At each end of a beam's upper guide way we need one bracket that does two jobs: it holds a shock absorber and anchors a brake band. Measure backward from the way's rear face and up or down from its top edge.

The way has M8 threads 55 and 105 mm below the edge. The absorber has an M12x1 body, lies along the beam 27 mm back and 30 mm below the edge, and must be adjustable lengthwise. It pushes with about 1 kN. The band is 25 mm wide, also along the beam, centred 99 mm back with its underside 24 mm above the edge. Two M5 screws, 12 mm apart across the band, hold it down, and it pulls with 700 N along the beam. Four brackets a year.

Both loads run along the beam, square to the bracket's own plane, so thickness counts more than outline. I use 20 mm S235, laser cut to an L with a rising arm, then drilled, tapped and painted.

The foot is 20 mm deep and lies against the way's rear face, with 9 mm holes for two M8 screws. The absorber screws into a M12x1 thread through the full 20 mm, so it can be set in or out and locked with a nut.

The arm climbs to the band and ends in a 30 mm wide seat with two M5 threads, 12 mm deep. At its root the arm is 37 mm high. There 700 N × 57 mm on a 37 × 20 section bends it with 16 MPa. The 20 mm edge also leaves 7.5 mm of steel beside each M5 thread.

CAD program (CadQuery, mm):

```python
"""Band bracket."""

import cadquery as cq

CLEAR = {3: 3.4, 4: 4.5, 5: 5.5, 6: 6.6, 8: 9, 10: 11, 12: 13.5, 16: 17.5}
WAY_T = 20
BEAM_WAY_W = 130
BEAM_Z = 1835
WAY_SPREAD = 150
BEAM_TOP_EDGE = BEAM_Z + WAY_SPREAD + BEAM_WAY_W / 2
BAND_Y = 119
BAND_Z = 2074
BAND_SCREWS = (-6, 6)
BRACKET_T = 20
BRACKET_FOOT = 20
BRACKET_SCREWS = (55, 105)
ABSORBER_AT = (27, -30)


def way_bracket(arm):
    """Holds a shock absorber; x from the way's back, y from its free edge; arm is the outline beyond the absorber."""
    heel, throat = -BRACKET_SCREWS[1] - 15, 10 - BRACKET_SCREWS[0]
    return (
        cq.Workplane("XY")
        .polyline([(0, -8), (0, heel), (BRACKET_FOOT, heel), (BRACKET_FOOT, throat), (ABSORBER_AT[0] + 15, throat), *arm, (ABSORBER_AT[0] + 15, -8)])
        .close()
        .moveTo(*ABSORBER_AT)
        .circle(12 / 2)
        .extrude(BRACKET_T)
        .copyWorkplane(cq.Workplane("YZ"))
        .pushPoints([(-y, BRACKET_T / 2) for y in BRACKET_SCREWS])
        .circle(CLEAR[8] / 2)
        .cutBlind(BRACKET_FOOT)
    )


x, top = BAND_Y - WAY_T, BAND_Z - BEAM_TOP_EDGE
bracket = (
    way_bracket([(x + 15, -5), (x + 15, top), (x - 15, top)])
    .copyWorkplane(cq.Workplane("XZ", origin=(0, top, 0)))
    .pushPoints([(x + y, BRACKET_T / 2) for y in BAND_SCREWS])
    .circle(5 / 2)
    .cutBlind(12)
)

result = bracket
```
